- One shaft turns both lifting arms of a tracked robot, and the rear track wheels spin freely on it. 100 a year.
- Distances from the robot's middle, the same on both sides unless noted, in mm:
  - bearings, bore 19.05: 93.3 to 110;
  - chain sprocket, left only: hub 110.8 to 140.8, key 4.76 square × 28;
  - wheels on bronze sleeves, bore 19.05: 144 to 182;
  - arm with its hub: 182.2 to 233.6, key 4.76 square × 48.
- Keyways in the hubs end 11.8 from the axis. The two arms must stand parallel.
- Torque: up to 95 N m from the sprocket, all of it into either arm. Chain pull 2.0 kN, 126 from the middle. The ground pushes on one arm with up to 300 N, 221 from the middle.
- The robot may be 520 wide.
- Wet grit, slow turning.

Bearings and wheel sleeves have a 19.05 mm bore, so it is one plain diameter, ground to 19.0 mm. Bearings, wheels and hubs all slide on from the ends. It is C45 bar, zinc plated against wet grit, and at 467.2 mm long it ends flush with the arms.

At 95 N m the torsion in the full section is 16 × 95,000 / (π × 19³) = 71 MPa. The chain, 24 mm outside the bearing's centre, adds about 73 MPa of bending, and the ground's push on an arm, 119 mm outside it, about 53. C45 has room for all three and for the keyseats. If the far arm takes all the torque it lags by about 2°, which still counts as parallel.

The three keyseats are milled in one line, so the arms agree. Their floors lie 6.85 mm from the axis, which leaves about 0.2 mm over each key. The end seats are 51 mm long and stop 0.6 mm short of the wheels' sleeves, so the bronze runs on unbroken steel.

The part in CadQuery (millimetres):

```python
"""Rear shaft. Its three keyseats lie in line along +X; +Z is the chain's end."""

import cadquery as cq

SHEET = 3
HULL_Y = 113
WALL_Y = HULL_Y - SHEET
SHAFT_BORE = 19.05
RUNNING = 0.05
SHAFT_D = SHAFT_BORE - RUNNING
SHAFT_EDGE = 1
END_PLAY = 0.2
KEY = 4.76
KEYWAY_W = 4.8
KEYSEAT_FLOOR = 6.85
KEYSEAT_L = 51
SPROCKET_KEY_L = 28
SPROCKET_SEAT_L = SPROCKET_KEY_L + KEYWAY_W + END_PLAY
SHIM_T = 0.8
SPACER_T = 1.6
TRACK_Y = 163
PLATE_T = 11
CORE_T = 16
WHEEL_W = 2 * PLATE_T + CORE_T
WHEEL_IN, WHEEL_OUT = TRACK_Y - WHEEL_W / 2, TRACK_Y + WHEEL_W / 2
ARM_T = 25.4
HUB_T = 15
HUB_NECK_L = 11
HUB_Y = WHEEL_OUT + END_PLAY + HUB_NECK_L
ARM_Y = HUB_Y + HUB_T
SHAFT_END = ARM_Y + ARM_T
SHAFT_SPROCKET_Y = WALL_Y + SHIM_T
SHAFT_SPROCKET_W = WHEEL_IN - 2 * SPACER_T - SHAFT_SPROCKET_Y

keyseats = (
    cq.Workplane("YZ")
    .workplane(offset=KEYSEAT_FLOOR)
    .pushPoints([(0, SHAFT_END), (0, -SHAFT_END)])
    .slot2D(2 * KEYSEAT_L, KEYWAY_W, 90)
    .pushPoints([(0, SHAFT_SPROCKET_Y + SHAFT_SPROCKET_W / 2)])
    .slot2D(SPROCKET_SEAT_L, KEYWAY_W, 90)
    .extrude(KEY)
)

shaft = (
    cq.Workplane("XY")
    .cylinder(2 * SHAFT_END, SHAFT_D / 2)
    .edges("%CIRCLE")
    .chamfer(SHAFT_EDGE)
    .cut(keyseats)
)

result = shaft
```
